The lower front cover of a reception robot, a 3 mm ABS shell, hangs on a 5 mm steel cross bar, and this part links the two on the left, as seen from the robot's front. Taking the centre of the bar's 6.6 mm hole, on its front face, as datum, the shell's inside is a roof about 70 mm above, sloping down outboard at about 30°, and the shell's rear edge lies 10.5 mm in front of the bar; an M5 screw comes through the bar from behind, and the cover must come off and go back many times. A visitor may push the cover with 50 N from any side; 120 are needed a year, for dry indoor use.

The upper face must follow a curved, sloping roof, and 120 a year pay for no mould, so the lug is sintered from PA12 and bonded to the shell.

At the foot, a 17 mm boss, 16 mm long, reaches back past the shell's edge to meet the bar. It takes a flanged M5 brass insert in a 6.4 mm hole, which stands repeated screwing; a 1 mm recess sinks the flange, so that brass bears on the steel. The bar's wide hole lets the fitter set the seams before tightening.

From 11 mm above the screw, the block thins to a 6 mm web, 40 mm deep, under a flange 22 mm wide and 2.9 mm thick. The flange gives about 1,000 mm² of glue. If the whole 50 N acts sideways at the roof, the web sees 50 × 59 mm over 240 mm³, about 12 MPa.

CAD program (CadQuery, mm):

```python
"""Left lug of the cowl, the lower front cover.

Drawn in the robot's coordinates: the front faces -y, and z is the height above the floor.
The centre of the bar's hole, on the bar's front face, lies at (-200, 10, 485).
"""

import math
import cadquery as cq

WALL = 3
BOND = 0.12  # glue line
DRAFT = math.tan(math.radians(3))
RUN_OUT = 16  # the surfaces run on behind the parting
FAR = 700
HIP_Z = 130
BASE = [(0, 567, 332, 2.35, 292, 3, 22), (90, 568, 326, 2.37, 292, 3, 22), (172, 571, 305, 2.45, 291, 2.8, 21),
        (222, 547, 281, 2.55, 283, 2.55, 17), (275, 514, 244, 2.6, 244, 2.6, 4), (315, 486, 208, 2.6, 204, 2.55, 1)]
SHIELD = [(97, 0), (102, 28), (116, 54), (163, 92), (245, 124), (342, 146), (435, 160), (510, 165), (600, 166)]  # z, half width
SHIELD_H, SHIELD_EDGE, SHIELD_FADE = 14, 22, (530, 470)
COVE = 20  # blends sections of several lobes; the cowl has one, so it changes nothing here
TUBE = 20
HIP_BAR = (485, 270, 200, 232)
LUG_WEB = 6  # of the sintered lugs and ribs
INSERT_L, INSERT_HOLE = {3: 4, 4: 6, 5: 8, 6: 8}, {3: 4, 4: 5.6, 5: 6.4, 6: 8}  # heat-set inserts
INSERT_FLANGE = (8, 1)  # of the shells' M5 inserts; it bears on bar or plate


def even(rows, count, by=(0, 1, 2)):
    """Rows at even steps of the sizes named in by, on smooth curves through the given rows."""
    steps = [math.hypot(*(b[k] - a[k] for k in by)) for a, b in zip(rows, rows[1:])]
    rates = [[(v - u) / h for u, v in zip(a, b)] for a, b, h in zip(rows, rows[1:], steps)]
    slopes = [rates[0], *([math.copysign(min(abs(p * k + q * h) / (h + k), 3 * abs(p), 3 * abs(q)), p) * (p * q > 0) for p, q in zip(a, b)] for a, b, h, k in zip(rates, rates[1:], steps, steps[1:])), rates[-1]]
    marks, out = [0], []
    for step in steps:
        marks.append(marks[-1] + step)
    for i in range(count):
        run = marks[-1] * i / (count - 1)
        k = min(sum(mark <= run for mark in marks), len(steps)) - 1
        t, h = (run - marks[k]) / steps[k], steps[k]
        out.append([(1 + 2 * t) * (1 - t) ** 2 * a + t * (1 - t) ** 2 * h * p + t * t * (3 - 2 * t) * b + t * t * (t - 1) * h * q for a, b, p, q in zip(rows[k], rows[k + 1], slopes[k], slopes[k + 1])])
    return out


def eased(value, start, end):
    """Rises smoothly from 0 at start to 1 at end."""
    t = min(max((value - start) / (end - start), 0), 1)
    return t * t * (3 - 2 * t)


def quarter(lobes, count, drop=0):
    """A quarter section (across, y) from the front round to behind the parting, with its draft. Lobes (half width, reach, fullness) flow into each other."""
    fine = []
    for k in range(121):
        sin, cos = math.sin(math.pi * k / 240), abs(math.cos(math.pi * k / 240))
        radius = sum(((sin / half) ** n + (cos / reach) ** n) ** (-COVE / n) for half, reach, n in lobes) ** (1 / COVE)
        fine.append((radius * sin, -radius * cos))
    half = fine[-1][0]
    fine = [(u * (1 + DRAFT * y / half), y) for u, y in fine] + [(half + DRAFT * RUN_OUT, RUN_OUT)]
    return even([(-drop, fine[0][1])] * bool(drop) + fine, count, (0, 1))


def inward(grid, wall):
    """The sections moved square to the surface by wall; the first and the last stay flat."""
    out, last = [], len(grid[0]) - 1
    for i, row in enumerate(grid):
        before, after, points = grid[max(i - 1, 0)], grid[min(i + 1, len(grid) - 1)], []
        for j, point in enumerate(row):
            ahead, behind = row[min(j + 1, last)], row[max(j - 1, 0)]
            (a, b, c), (d, e, f) = [p - q for p, q in zip(ahead, behind)], [p - q for p, q in zip(after[j], before[j])]
            normal = (b * f - c * e, c * d - a * f, a * e - b * d)
            points.append(cq.Vector(*(p - wall * n / math.hypot(*normal) for p, n in zip(point, normal))))
        if i in (0, len(grid) - 1):
            start = cq.Vector(*row[0])
            square = (cq.Vector(*row[last // 3]) - start).cross(cq.Vector(*row[2 * last // 3]) - start).normalized()
            points = [p - square * (p - points[last // 2]).dot(square) for p in points]
        out.append(points)
    return out


def body(grid, wall):
    """The solid behind a surface that faces -y, or the room that lies wall inside it."""
    wires = []
    for row, points in zip(grid, inward(grid, wall)):
        corners = []
        for k, near in ((-1, -2), (0, 1)):
            if row[k][1] > RUN_OUT - 0.01:
                points[k] += (points[k] - points[near]) * ((RUN_OUT - points[k].y) / (points[k].y - points[near].y))
            else:
                corners.append(cq.Vector(points[k].x, RUN_OUT, points[k].z))
        front = cq.Edge.makeSpline(points, parameters=list(range(len(points))))
        back = cq.Wire.makePolygon([points[-1], *corners, points[0]])
        wires.append(cq.Wire.assembleEdges([front, *back.Edges()]))
    return cq.Workplane(obj=cq.Solid.makeLoft(wires))


def base_rows(count):
    """The base's rows from its right side to its left."""
    return even([(-x, *sizes) for x, *sizes in BASE[:0:-1]] + BASE, count, (0,))[::-1]


def shield_rise(x, z, edge=even(SHIELD, 160, (0, 1))):
    """How far the nose shield stands out of the cowl."""
    inside = z > edge[0][0] and abs(x) < edge[min(sum(a < z for a, _ in edge), len(edge) - 1)][1]
    margin = min(math.hypot(z - a, abs(x) - b) for a, b in edge) if inside else 0
    return SHIELD_H * eased(margin, 0, SHIELD_EDGE) * eased(z, *SHIELD_FADE)


cowl_surface = [[(x, y - shield_rise(x, HIP_Z + u), HIP_Z + u) for u, y in quarter([(top - HIP_Z, reach, n)], 100, 70)] for x, top, reach, n, *_ in base_rows(115)]

z, _, x, _ = HIP_BAR

# Bonded inside a front shell
lug = (
    cq.Workplane(origin=(x - 11, -44, z - 15))
    .box(22, 40, FAR - z + 15, centered=False)
    .intersect(body(cowl_surface, WALL + BOND))
)

# Two pockets that leave of the block a flange along the shell, and a web at x
room = body(cowl_surface, 2 * WALL)
for start in (x - 30, x + LUG_WEB / 2):
    pocket = (
        cq.Workplane(origin=(start, -FAR, z + 11))
        .box(30 - LUG_WEB / 2, FAR, FAR - z - 11, centered=False)
        .intersect(room)
    )
    lug = lug.cut(pocket)

# Boss and flanged insert's hole
lug = (
    lug.copyWorkplane(cq.Workplane("ZX", origin=(x, TUBE / 2, z)))
    .circle(17 / 2)
    .extrude(-16)
    .pushPoints([(0, 0)])
    .cboreHole(INSERT_HOLE[5], INSERT_FLANGE[0] + 0.3, INSERT_FLANGE[1], INSERT_L[5] + 2)
)

result = lug.mirror("YZ")
```
